Spatter and fingers must be kept out of a spur pair on a welding positioner's head, and this is the side wall of its guard. On a cradle 140 mm wide, flat over its middle 120 mm and bent down along both edges with an outside radius of 10 mm, a 128 mm gear turns about the spindle with its teeth 14.5 to 28.5 mm above the cradle; 80 mm to one side is a pinion, inside a bearing bracket of 35 mm radius and 37.5 mm height. The wall is closed by a 1.5 mm top sheet of the same outline, and the rotating plate's back is 55 mm above the cradle, of which 15 mm must stay free for chuck nuts. The gears need grease now and then with the guard in place, and 600 are needed a year.

With 15 mm kept free under the plate, the guard may be 40 mm high. The top sheet takes 1.5 mm of that, so the wall is 38.5 mm high and holds that sheet 1 mm clear of the bearing bracket.

Two arcs joined by straight flats follow the gears closely. The large arc has an outside radius of 70 mm, which fills the cradle's width and leaves 4.5 mm around the gear. The small one has 38 mm and leaves 1.5 mm around the bracket.

The gear is wider than the cradle's flat, so on both sides the wall overhangs the rounded edge. A straight lower edge would leave a slit there, about 70 mm long, 3.1 mm across at its middle and closing toward both ends, which stops a finger but lets spatter in. So the strip's lower edge has a lobe on each side that follows the bend, 54 mm long and 4 mm deep at its middle. It leaves a gap of 0.5 mm at most, which faces away from the plate.

The band is a laser-cut strip of 1.5 mm DC01, about half a metre long, rolled to shape and welded at one seam. The soft sheet rolls easily and welds to the top. It carries no load, so nothing thicker is called for.

A 6 mm hole in one flat, 26 mm above the cradle, is level with the gear's teeth and takes a grease nozzle. Left open it would let spatter in, so a bought push-in plug closes it between greasings. The plug is of silicone rubber, which spatter doesn't melt as it would nylon. The plug may stand in by 3 mm at most, as the teeth pass 4.7 mm behind the wall.

CAD program (build123d, mm):

```python
"""Guard band."""

from math import acos, cos, degrees, radians, sin
from build123d import *

def polar(r, angle, centre=(0, 0)):
    return (centre[0] + r * cos(radians(angle)), centre[1] + r * sin(radians(angle)))


MODULE = 2
GEAR_TEETH = 62
PINION_TEETH = 18
CENTRES = MODULE * (GEAR_TEETH + PINION_TEETH) / 2
GUARD_R = 70
GUARD_SMALL_R = 38
GUARD_H = 40
GUARD_T = 1.5
GREASE_HOLE, GREASE_AT = 6, (8, 26)  # along the flat on the -y side from the large bend, and up from the cradle; a push-in plug closes it
LOBE = [(-27, 0), (-4, -4), (4, -4), (27, 0)]  # the lower edge over each bend of the cradle, seen from the side


def disc(d, start, end, at=((0, 0),), plane=Plane.XY, mode=Mode.ADD):
    with BuildSketch(plane.offset(start)) as circles:
        with Locations(*at):
            Circle(d / 2)
    extrude(circles.sketch, end - start, dir=plane.z_dir, mode=mode)


def holes(d, start, end, at=((0, 0),), plane=Plane.XY):
    disc(d, start, end, at, plane, Mode.SUBTRACT)


GUARD_ANGLE = degrees(acos((GUARD_R - GUARD_SMALL_R) / CENTRES))


def guard_outline(inset=0.0):
    """A pear shape round the spindle gear, with the pinion on the x axis."""
    big, small, pinion = GUARD_R - inset, GUARD_SMALL_R - inset, (CENTRES, 0)
    with BuildSketch() as pear:
        with BuildLine():
            ThreePointArc(polar(big, GUARD_ANGLE), (-big, 0), polar(big, -GUARD_ANGLE))
            ThreePointArc(polar(small, -GUARD_ANGLE, pinion), (CENTRES + small, 0), polar(small, GUARD_ANGLE, pinion))
            for a in (-GUARD_ANGLE, GUARD_ANGLE):
                Line(polar(big, a), polar(small, a, pinion))
        make_face()
    return pear.sketch


with BuildPart() as band:
    # The wall starts well below the cradle's face, and its side view then trims it to the lower edge with the lobes
    low = Location((0, 0, -GUARD_H))
    extrude(guard_outline().moved(low), 2 * GUARD_H - GUARD_T, dir=(0, 0, 1))
    extrude(guard_outline(GUARD_T).moved(low), 2 * GUARD_H - GUARD_T, dir=(0, 0, 1), mode=Mode.SUBTRACT)
    with BuildSketch(Plane.XZ.offset(-2 * GUARD_R)):
        Polygon((-2 * GUARD_R, GUARD_H), (-2 * GUARD_R, 0), *LOBE, (2 * GUARD_R, 0), (2 * GUARD_R, GUARD_H), align=None)
    extrude(amount=4 * GUARD_R, mode=Mode.INTERSECT)
    upper_flat = Plane(polar(GUARD_R, -GUARD_ANGLE), polar(1, 90 - GUARD_ANGLE), polar(1, -GUARD_ANGLE))
    holes(GREASE_HOLE, -GUARD_T, 0, [GREASE_AT], upper_flat)

result = band.part
```
